Inside a drone's left wing, where the skins are about 23 mm apart, a servo works an elevon through an arm that swings out of a slotted cover. This piece holds the servo and the cover, and keeps rain that enters the slot out of the wing. Positions count from the point where the servo's output axis, which runs along the span, leaves the outboard face of its case. The case reaches 32 mm inboard, 7 mm aft and 23 mm forward, and is 10 mm thick, centred on the axis. Three servo lugs take 2.2 mm tapping screws: 9 mm inboard at 11 mm aft and 27 mm forward, and 36 mm inboard at 8 mm forward. Their undersides lie 1 mm to the back of the wing's mid-plane. The cover is 66 x 62 x 1 mm, centred 14 mm inboard and 8 mm forward, flush in a 68.5 x 64.5 mm skin opening, with M2.5 screws at 57 x 53 mm. It has a drain 26 mm aft of its centre, which is the low side when the aircraft stands. The servo's lead leaves inboard, 18 mm forward, through a grommet for a 9 mm hole. Stall torque is 1.1 N m. 300 a year.

Rain will come in through the arm's slot, so I let it in and fence it off. A well, 59 x 55 mm inside with 1 mm walls, runs from the back skin to the belly skin and is bonded to both. Its aft wall lines up with the edge of the cover's drain, so the water runs out when the aircraft stands on its tail.

The seat follows the slope of the skin, and its ends must fit a curved wing. Printed nylon makes that shape without a tool.

Stall torque across lugs 38 mm apart pulls with 1.1 / 0.038 = 29 N. The three pads under the lugs therefore go down to the belly skin as solid pillars with 1.7 mm pilot holes. A flange laps under the back skin, and a 0.8 mm lip stands in its opening and centres the frame. Four corner posts take M2.5 inserts, as the cover comes off for service.

CAD program (build123d, mm):

```python
"""Left servo frame, built as the right one and mirrored.
x runs along the span from the aircraft's middle, y from the wing's mid-plane to its back, z toward the nose.
The point on the servo's output axis from which the brief counts lies at x = -222, y = 2, z = 285 in the result."""

import functools
import math
from bisect import bisect
from build123d import *

SKIN = 0.7
BOND = 0.15
DRAFT = 4
LINING = SKIN + BOND
LEADING_EDGE = [(90, 536), (110, 524), (130, 517), (160, 514), (240, 513), (305, 510), (375, 505), (470, 496), (520, 488), (565, 477), (600, 465), (640, 447)]
HALF_THICK = [(90, 23), (110, 20.5), (130, 18.5), (160, 17.5), (400, 14.2), (640, 11)]  # symmetrical section
HALF_AT_HINGE = [(90, 8.5), (640, 5.2)]
HINGE_Z = 227
SLIT = 1.5
BEVEL = 19
SERVO_X = 222
SERVO_Y = 2
SERVO_Z = 285
SERVO_LUGS = [(-9, -11), (-9, 27), (-36, 8)]
COVER, COVER_R, COVER_HOLES, COVER_LIP = (66, 62), 5, (57, 53), 1.1
SERVO_BAY = (208, 293)
SERVO_COVER_T = 1
SERVO_WELL = (59, 55)
GROMMET_X, GROMMET_Z, GROMMET_D = SERVO_BAY[0] - 30.1, SERVO_Z + 18, 9
HATCH_GAP = 0.3
HANGING = (Align.CENTER, Align.CENTER, Align.MAX)
SIDES = (-1, 1)


def sin(angle):
    return math.sin(math.radians(angle))


def cos(angle):
    return math.cos(math.radians(angle))


def tan(angle):
    return math.tan(math.radians(angle))


def steps(start, end, count):
    return [start + (end - start) * k / count for k in range(count + 1)]


def corners(size):
    return [(i * size[0] / 2, j * size[1] / 2) for i in SIDES for j in SIDES]


def grown(size, by):
    return size[0] + 2 * by, size[1] + 2 * by


def fair(table, s, column=1):
    """The value at s on a fair curve through a table's rows, which never overshoots them."""
    at, value = [row[0] for row in table], [row[column] for row in table]
    rates = [(v - u) / (b - a) for a, b, u, v in zip(at, at[1:], value, value[1:])]
    slopes = [rates[0], *(2 * p * q / (p + q) if p * q > 0 else 0 for p, q in zip(rates, rates[1:])), rates[-1]]
    k = min(max(bisect(at, s) - 1, 0), len(rates) - 1)
    step = at[k + 1] - at[k]
    t = (s - at[k]) / step
    return (1 + 2 * t) * (1 - t) ** 2 * value[k] + t * (1 - t) ** 2 * step * slopes[k] + t * t * (3 - 2 * t) * value[k + 1] + t * t * (t - 1) * step * slopes[k + 1]


def naca(u):
    """Thickness along the chord of a NACA four-digit section, 1 at its thickest."""
    return 2.969 * math.sqrt(u) - 1.26 * u - 3.516 * u**2 + 2.843 * u**3 - 1.015 * u**4


def wing_curve(x, t):
    """The wing's half section at x, as z + y j. t: 0 to 1 from the leading edge aft, 1 to 2 the corner, then the hinge bevel."""
    front, thick, rear = fair(LEADING_EDGE, x), fair(HALF_THICK, x), fair(HALF_AT_HINGE, x)
    chord, fixed, corner = front - HINGE_Z - SLIT - rear * tan(BEVEL), 0.78, 2.5

    def surface(v):
        y = math.copysign(thick * naca(fixed * v * v) + (rear - thick * naca(fixed)) * v**4, v)
        return complex(front - chord * v * v - tan(DRAFT) * y * (1 - v * v), y)

    end, down = math.sqrt(1 - corner / chord), corner * complex(-sin(BEVEL), -cos(BEVEL))
    if t <= 1:
        return surface(t * end)
    if t <= 2:
        return surface(end) * (2 - t) ** 2 + surface(1) * (1 - (2 - t) ** 2) + down * (t - 1) ** 2
    return surface(1) + down * (t - 1)


def wing_point(x, t, wall):
    """The point of the section that lies a wall inside the surface."""
    e = 0.001
    way = wing_curve(x, t + e) - wing_curve(x, t - e)
    normal = 1j * way / abs(way)
    slope = ((wing_curve(x + e, t) - wing_curve(x - e, t)) / (2 * e) / normal).real
    return wing_curve(x, t) + normal * wall * math.hypot(1, slope)


def wing_height(x, z, wall=LINING):
    """Half the wing's thickness at a place, less a wall."""
    low, high = 0, 1
    for _ in range(30):
        t = (low + high) / 2
        low, high = (t, high) if wing_point(x, t, wall).real > z else (low, t)
    return wing_point(x, t, wall).imag


def section(runs, below, place):
    """A face from runs of points (across + height j) that begin and end with a straight line.
    It is the half above the parting, carried on to a depth below it, or with below = None both halves."""
    def reach(p, q):
        return p + (q - p) * (p.imag + (below or 0)) / (p.imag - q.imag)

    def edge(run, *ways):
        if len(run) == 2:
            return Edge.make_line(*map(place, run))
        ends = [place(way / abs(way) * abs(q - p)) - place(0j) for way, (p, q) in zip(ways, (run[:2], run[-2:]))]
        return Edge.make_spline([place(p) for p in run], ends, parameters=list(range(len(run))), scale=False)

    meetings = [b[1] - b[0] if len(b) == 2 else a[-1] - a[-2] for a, b in zip(runs, runs[1:])]
    runs = [[reach(runs[0][1], runs[0][0]), runs[0][1]], *runs[1:-1], [runs[-1][0], reach(*runs[-1])]]
    half = [row for row in zip(runs, [1, *meetings], [*meetings, 1]) if abs(row[0][0] - row[0][-1]) > 1e-3]
    rest = [([runs[-1][-1], runs[0][0]],)] if below else [([p.conjugate() for p in run[::-1]], -last.conjugate(), -first.conjugate()) for run, first, last in half[::-1]]
    return Face(Wire([edge(*row) for row in half + rest]))


def wing_section(x, wall, below=None):
    top = [complex(wing_point(x, 0, wall).real, 0), *(wing_point(x, t, wall) for t in steps(0, 1, 14)[1:])]
    corner = [top[-1], *(wing_point(x, t, wall) for t in steps(1, 2, 4)[1:])]
    runs = [[top[0] + complex(tan(DRAFT), -1), top[0]], top, corner, [corner[-1], wing_point(x, 3, wall)]]
    return section(runs, below, lambda p: Vector(x, p.imag, p.real))


def wing_room(x, wall=LINING):
    """The inside of the wing round a bay."""
    return Solid.make_loft([wing_section(s, wall).wire() for s in steps(x - 45, x + 45, 3)])


def skin_plane(x, z):
    """The plane that lies on the wing's back over a bay, on either side; its y runs aft."""
    dx, dz = COVER[0] / 3, COVER[1] / 3
    rise_x = (wing_height(abs(x + dx), z, 0) - wing_height(abs(x - dx), z, 0)) / (2 * dx)
    rise_z = (wing_height(abs(x), z + dz, 0) - wing_height(abs(x), z - dz, 0)) / (2 * dz)
    y = (wing_height(abs(x), z + dz, 0) + wing_height(abs(x), z - dz, 0)) / 2
    return Plane((x, y, z), x_dir=(1, rise_x, 0), z_dir=(-rise_x, 1, -rise_z))


def plan(y=0):
    """A sketch plane with x and z as its axes; it extrudes toward the belly."""
    return Plane.XZ.offset(-y)


def band(size, radius, outer, inner):
    """A ring that follows a rounded rectangle, between two distances from its edge."""
    with BuildSketch(mode=Mode.PRIVATE) as ring:
        RectangleRounded(*grown(size, outer), radius + outer)
        RectangleRounded(*grown(size, inner), radius + inner, mode=Mode.SUBTRACT)
    return ring.sketch


def cover_lip(seat, thickness):
    """Stands in the skin's opening round a cover, and locates the frame."""
    extrude(seat.offset(-0.5) * band(COVER, COVER_R, COVER_LIP, HATCH_GAP), amount=thickness + 0.5, dir=seat.z_dir)


@functools.cache
def make_right_servo_frame():
    """A well from skin to skin: water from the arm's slot stays out of the wing, and leaves by the cover's drain when the aircraft stands on its tail."""
    seat = skin_plane(*SERVO_BAY).offset(-SERVO_COVER_T)
    lugs = [(SERVO_X + x, SERVO_Z + z) for x, z in SERVO_LUGS]
    with BuildPart() as frame:
        with BuildSketch(seat.offset(-1.4)):
            RectangleRounded(*grown(COVER, 4), COVER_R + 4)
        extrude(amount=4)
        with BuildSketch(seat):
            RectangleRounded(*grown(SERVO_WELL, 1), 4)
        extrude(amount=-30)
        with BuildSketch(seat):
            RectangleRounded(*SERVO_WELL, 3)
        extrude(amount=40, both=True, mode=Mode.SUBTRACT)
        with BuildSketch(seat):
            RectangleRounded(*grown(COVER, HATCH_GAP), COVER_R + HATCH_GAP)
        extrude(amount=5, mode=Mode.SUBTRACT)
        with Locations(seat), Locations(corners(COVER_HOLES)):
            Cylinder(3.6, 6.5, align=HANGING)
            Cylinder(1.75, 5.5, align=HANGING, mode=Mode.SUBTRACT)
        with BuildSketch(plan(SERVO_Y - 1)):
            for (x, z), (dx, dz) in zip(lugs, ((0, -4), (0, 4), (-2.6, 0))):
                with Locations((x + dx, z + dz)):
                    RectangleRounded(6 + 2 * abs(dx), 6 + 2 * abs(dz), 1)
            with Locations(lugs):
                Circle(0.85, mode=Mode.SUBTRACT)
        extrude(amount=20)
        with Locations((GROMMET_X, SERVO_Y, GROMMET_Z)):
            Cylinder(GROMMET_D / 2, 6, rotation=(0, 90, 0), mode=Mode.SUBTRACT)
        add(wing_room(SERVO_BAY[0]), mode=Mode.INTERSECT)
        cover_lip(seat, SERVO_COVER_T)
    return frame.part


shape = make_right_servo_frame()
side = -1

result = shape if side > 0 else shape.mirror(Plane.YZ)
```
